This piece holds five contact sleeves in a 480 V socket and guides the plug's pins to them. Depths are from the mouth, and angles run clockwise from 12 o'clock as seen from there.

The plug's shroud limits it to 59 across in front and 60 at depth 68. It rests on three bosses at depth 78, radius 33.3, at 30, 174 and 246°, held by 2.9 screws, inside a 73.4 bore. A cover closes it at depth 81, with five radial ribs between the poles, 1.2 thick, 3 high and 25 long.

Sleeves enter from behind on a 36.5 circle, every 72° from earth at 210°. Earth: 10 pin, 13 tube, tip at 21. Others: 8 pin, 11 tube, tip at 35, but 32 at 138°. Behind 77 (74 at 138°) each widens to 15.9. Fingers spread 0.25. Unplugging pulls each forward with 55 N. Creepage between poles: 8. Allow for a central pilot pin, 6 x 30. Yearly need: 20,000.

Live sleeves at 480 V call for a flame-retardant insulator with deep, accurate bores: PA6 V0, injection moulded over long core pins.

Each live pin enters a 17.5 bore, 20 deep, and then a throat that narrows to 9.2. The 10 mm earth pin can't pass it. Each throat ends 0.2 in front of its sleeve's tip, so it stops the sleeve when the plug is drawn out. Behind it the bore leaves 0.65 round the tube, enough for fingers that spread by 0.25. Three ribs per chamber guide it and share the pull.

The middle and the spaces between the poles are cored out, which keeps the walls even. The pilot hole is blind, 33 deep, with its own thin wall.

Grooves 1.6 wide and 3.2 deep take the cover's ribs. Leakage across the joint must then go down and up each rib, 6 mm more than straight across. The 3 mm flange at the back clamps between bosses and cover.

The part in CadQuery (millimetres):

```python
"""Contact carrier."""

import cadquery as cq
from math import cos, radians, sin, tan

DRAFT = 0.5
SLOPE = tan(radians(DRAFT))
WALL = 3
INSERT_R = 29.4
POLE_R, EARTH_AT, POLE_STEP = 18.25, 210, 72
EARTH, PHASE = (10, 21), (8, 35)  # pin diameter, and depth of the sleeve's tip
NEUTRAL_LEAD = 3  # the neutral has a phase's sleeve in a seat further forward, so that it makes first
POLES = [(*EARTH, 0), (*PHASE, 0), (*PHASE, 0), (*PHASE, 0), (*PHASE, NEUTRAL_LEAD)]
FACE_Z, ENTRY_R, ENTRY_DEPTH, SHALLOW_DEPTH, SINK_DEPTH = 0.5, 8.75, 20, 2.8, 3.7
PILOT_ENTRY_R, PILOT_R = 6.25, 3.5
PILOT_DEPTH, PILOT_WALL = 33, 1.4  # blind, with room for a plug's pilot pin
SPIGOT_R = 36.7
BOSS_CIRCLE_R = 33.3
BOSS_END = 78
BOSS_ANGLES = (30, 174, 246)
SCREW_CLEAR_R = 1.6
CARRIER_END = BOSS_END + WALL
CHAMBER_R = 8.3
LIP = 1.5
END_PLAY = 0.2
TERMINAL_Z = 77
COVER_R = SPIGOT_R - 0.3
BARRIER_END, BARRIER_T = 25, 1.2
SLEEVE_WALL = 1.5
GRIP = 0.25


def polar(radius, angle):
    return radius * cos(radians(angle)), radius * sin(radians(angle))


def turned(*points, at=(0, 0)):
    """Revolves an outline of (radius, z) corners."""
    outline = cq.Workplane("XZ", origin=(*at, 0)).polyline(points).close()
    return outline.revolve(360, (0, 0, 0), (0, 1, 0))


def peg(radius, tip, root, taper=DRAFT, at=(0, 0)):
    """A drafted round that has its radius at the tip and grows toward the root."""
    return turned((0, tip), (radius, tip), (radius + abs(root - tip) * tan(radians(taper)), root), (0, root), at=at)


POLE_ANGLES = [EARTH_AT + POLE_STEP * k for k in range(len(POLES))]
BETWEEN_POLES = [angle + POLE_STEP / 2 for angle in POLE_ANGLES]
BOSSES = [polar(BOSS_CIRCLE_R, angle) for angle in BOSS_ANGLES]


def entry_depth(pin):
    return SHALLOW_DEPTH if pin == EARTH[0] else ENTRY_DEPTH


def barriers(play=0):
    """A star of five ribs that crosses the joint of cover and carrier and fences each pole off."""
    star = peg(BARRIER_T, CARRIER_END - WALL - play, CARRIER_END, taper=1)
    rib = (
        cq.Workplane("XY", origin=(0, 0, CARRIER_END))
        .center(BARRIER_END / 2, 0)
        .rect(BARRIER_END, BARRIER_T + 2 * play)
        .extrude(-WALL - play, taper=1)
    )
    for angle in BETWEEN_POLES:
        star = star.union(rib.rotate((0, 0, 0), (0, 0, 1), angle))
    return star


carrier = (
    cq.Workplane("XZ")
    .moveTo(0, FACE_Z)
    .lineTo(INSERT_R - 0.8, FACE_Z)
    .threePointArc((INSERT_R - 0.2, FACE_Z + 0.25), (INSERT_R, FACE_Z + 0.8))
    .lineTo(INSERT_R + BOSS_END * SLOPE, BOSS_END)
    .lineTo(COVER_R, BOSS_END)
    .lineTo(COVER_R + 0.1, CARRIER_END)
    .lineTo(0, CARRIER_END)
    .close()
    .revolve(360, (0, 0, 0), (0, 1, 0))
)

# The middle is cored from behind, round the countersunk, blind pilot bore
corners = [polar(7.5 / cos(radians(POLE_STEP / 2)), angle) for angle in BETWEEN_POLES]
middle = cq.Sketch().polygon(corners + corners[:1]).vertices().fillet(0.6)
carrier = carrier.cut(
    cq.Workplane("XY", origin=(0, 0, SINK_DEPTH)).placeSketch(middle).extrude(CARRIER_END, taper=-DRAFT)
)
floor_r = PILOT_R - PILOT_DEPTH * SLOPE
carrier = carrier.union(peg(floor_r + PILOT_WALL, PILOT_DEPTH + LIP, SHALLOW_DEPTH))
carrier = carrier.cut(
    turned((0, FACE_Z), (PILOT_ENTRY_R, FACE_Z), (PILOT_R, SINK_DEPTH), (floor_r, PILOT_DEPTH), (0, PILOT_DEPTH))
)

for angle, (pin, tip, lead) in zip(POLE_ANGLES, POLES):
    centre, depth, pin_r, throat_end = polar(POLE_R, angle), entry_depth(pin), pin / 2, tip - lead - END_PLAY
    # The earth's entry is countersunk; the others are deep bores
    floor_r, floor_z = (pin_r + 1, SINK_DEPTH) if depth == SHALLOW_DEPTH else (ENTRY_R - 0.3, depth)
    carrier = carrier.cut(
        turned((0, 0), (ENTRY_R, 0), (ENTRY_R, FACE_Z + 0.5), (floor_r, floor_z), (0, floor_z), at=centre)
    )
    # Chamber with three ribs that guide the sleeve and carry its shoulder
    carrier = carrier.cut(peg(CHAMBER_R, depth + LIP, CARRIER_END, taper=0.65, at=centre))
    rib_length = CHAMBER_R - pin_r
    ribs = (
        cq.Workplane("XY", origin=(*centre, depth + LIP))
        .polarArray(pin_r + SLEEVE_WALL + rib_length / 2, angle + 60, 360, 3)
        .rect(rib_length, 2.4)
        .extrude(TERMINAL_Z - lead - END_PLAY - depth - LIP, taper=DRAFT)
    )
    carrier = carrier.union(ribs)
    carrier = carrier.cut(peg(pin_r + SLEEVE_WALL + GRIP + 2 * END_PLAY, throat_end, CARRIER_END, at=centre))
    # A throat that cools the arc and takes the pull on the sleeve; a live pole's is too narrow for the earth pin
    carrier = carrier.union(peg(pin_r + 1.9, throat_end, floor_z, at=centre))
    carrier = carrier.cut(peg(pin_r + 0.6, throat_end, 0, at=centre))

# Hollows between the poles, and grooves for the cover's creepage barriers
outline = (
    cq.Sketch()
    .polygon([(18.8, 0), (27.2, -7.9), (27.2, 7.9), (18.8, 0)])
    .vertices()
    .fillet(1.7)
)
hollow = cq.Workplane("XY", origin=(0, 0, FACE_Z + 2.2)).placeSketch(outline).extrude(CARRIER_END, taper=-DRAFT)
for angle in BETWEEN_POLES:
    carrier = carrier.cut(hollow.rotate((0, 0, 0), (0, 0, 1), angle))
carrier = carrier.cut(barriers(END_PLAY))
carrier = carrier.cut(cq.Workplane("XY").pushPoints(BOSSES).circle(SCREW_CLEAR_R).extrude(CARRIER_END + 1))

result = carrier
```
